An airspeed probe, a 4 mm steel tube, sticks 62 mm out of a drone's left wing, and this part holds it in the hollow leading edge. Measured aft from the skin's inner face on the probe's axis: a collar of 8 mm diameter on the probe must stop at 5 mm, and a rubber hose tee of 7 mm diameter grips the tube from 26 mm; it is glued to this part's back and stays there when the probe comes out. The leading edge is swept 21°, while the probe points straight ahead. At 26 mm aft the wing's inside reaches 16 mm above and 10 mm below the axis. Round the probe the skins are cut open 9 mm wide, and rain must not enter there. The probe has to come out from the front for transport, released by a tool through a 4 mm hole in the underside 20 mm aft. 100 a year.

The part must hold the tube straight and plug the opening in a swept, curved nose. PA12 printing gives it the wing's inner shape directly, so it glues to both skins with 0.08 mm all round and shuts out the rain.

It is 18 mm wide, which covers the 9 mm cut with 4.5 mm of bond to each side, and it runs back to 26 mm, where the tee is glued on all round the bore, so rain that creeps in along the tube gets no further. The bore is 4.2 mm, an easy slide for a 4 mm tube. In front it widens to 8.8 mm down to a seat at 5 mm. The collar stops there, so the probe always returns to the same depth.

At 20 mm a set screw from below clamps the tube. Threads cut in nylon would wear with repeated transport, so an M3 brass insert is melted in 4 mm below the axis. There is just depth for it: the skin lies about 9 mm below.

CAD program (CadQuery, mm):

```python
"""Pitot block. Holds the probe and plugs the leading edge behind its opening."""

import math
import cadquery as cq

GLUE = 0.08
M3_CLEAR = 3.4
INSERT_D = 4
SWEEP = 21
ROOT_CHORD, TIP_CHORD, TIP = 440, 200, 1401
THICKNESS, CAMBER = 0.096, 0.015  # section
JOINT = 462
HINGE_AT = 0.75
PITOT_X = 177
PITOT_D = 4
PITOT_IN = 26
PITOT_BOSS = 8
PITOT_SEAT = 5
PITOT_SCREW = 20


def cos(degrees):
    return math.cos(math.radians(degrees))


def tan(degrees):
    return math.tan(math.radians(degrees))


def steps(first, last, count):
    return [first + (last - first) * k / (count - 1) for k in range(count)]


def leading(x):
    return x * tan(SWEEP)


def chord(x):
    return ROOT_CHORD + (TIP_CHORD - ROOT_CHORD) * x / TIP


def along(x, share):
    return leading(x) + share * chord(x)


def aerofoil(u, side):
    """Height over chord: a four-digit thickness on a reflexed camber line, flat-sided behind the hinge."""
    if u > HINGE_AT:
        return aerofoil(HINGE_AT, side) * (1 - u) / (1 - HINGE_AT)
    half = 5 * THICKNESS * (0.2969 * math.sqrt(u) - 0.126 * u - 0.3516 * u**2 + 0.2843 * u**3 - 0.1036 * u**4)
    return CAMBER * 6.75 * u / HINGE_AT * (1 - u / HINGE_AT) ** 2 + side * half


def wing_points(x, side, offset, last=1.0):
    """The upper (side 1) or lower (-1) line of the section at x, offset outward from the inside of the skin."""
    points = [cq.Vector(x, leading(x) - offset, 0)]
    for angle in steps(0, 90, 25)[1:]:
        u = last * (1 - cos(angle))
        slope = (aerofoil(u, side) - aerofoil(u - 1e-5, side)) / 1e-5
        normal = cq.Vector(0, -slope, 1).normalized()
        points.append(cq.Vector(x, along(x, u), chord(x) * aerofoil(u, side)) + normal * (side * offset))
    return points


def curve(points):
    return cq.Edge.makeSpline(points, parameters=list(range(len(points))))


def wing_body(first, last, offset):
    """The full wing between two stations, short of its trailing edge."""
    wires = []
    for x in (first, last):
        upper, lower = (wing_points(x, side, offset, 0.93) for side in (1, -1))
        back = cq.Edge.makeLine(upper[-1], lower[-1])
        wires.append(cq.Wire.assembleEdges([curve(upper), back, curve(lower)]))
    return cq.Solid.makeLoft(wires, True)


wing = cq.Workplane(obj=wing_body(60, JOINT, -GLUE)).translate((-PITOT_X, -leading(PITOT_X), 0))

probe = cq.Workplane("XZ").circle(PITOT_D / 2 + 0.1).extrude(PITOT_IN + 1, both=True)
seat = cq.Workplane("XZ").circle(PITOT_BOSS / 2 + 0.4).extrude(PITOT_SEAT, both=True)
screw = cq.Workplane("XY", origin=(0, PITOT_SCREW, 0)).circle(M3_CLEAR / 2).extrude(-20)
pocket = cq.Workplane("XY", origin=(0, PITOT_SCREW, -PITOT_D)).circle(INSERT_D / 2).extrude(-20)

result = (
    cq.Workplane("XY")
    .box(18, PITOT_IN + 6, 40)
    .translate((0, PITOT_IN - (PITOT_IN + 6) / 2, 0))
    .intersect(wing)
    .cut(probe)
    .cut(seat)
    .cut(screw)
    .cut(pocket)
)
```
